A wet-running machine has covers that close on soft foam. Something at each cover screw must take the clamping force, so that the foam is always squeezed equally.

- The cover's underside must end 2 mm above the floor that the foam lies on. The foam is 3 mm thick when free.
- An M4 screw passes through, with a clamp force of 1.5 kN. The hole in the cover above is 4.3 mm.
- Cover and floor are both cast aluminium.
- The foam's outer edge comes within 5.4 mm of the screw's axis. At least 1.5 mm of foam must remain there, with 0.15 mm of play round the part.
- Water with abrasive grit outside; the joint is opened for service.
- 12 per machine, 2,400 a year.

This is a plain ring, 2 mm high, because its height alone sets the squeeze: 3 mm of foam goes down to 2, a third.

The bore is 4.3 mm, the same as the cover's hole, so the M4 screw passes freely. The outside is a compromise. A larger ring spreads the load better on the soft castings, but it eats into the foam. At 6.5 mm the bearing area is 18.7 mm², so 1.5 kN presses with 80 MPa, which cast aluminium bears. With 0.15 mm of play round it, 2.0 mm of foam is left at the tightest place.

I turn it from 303 stainless, which cuts cleanly and won't rust if spray gets past the foam. It needs no press tool. Both faces are flat and alike, so the fitter can drop it in either way up.

The model, in OpenSCAD:

```openscad
// Gasket stop.

$fn = 96;

GASKET_GAP = 2;
GASKET_STOP_D = 6.5;  // steel rings in the gasket take the cover screws' load
COVER_HOLE = 4.3;

eps = 0.01;

difference() {
    cylinder(d = GASKET_STOP_D, h = GASKET_GAP);
    translate([0, 0, -eps])
        cylinder(d = COVER_HOLE, h = GASKET_GAP + 2 * eps);
}
```
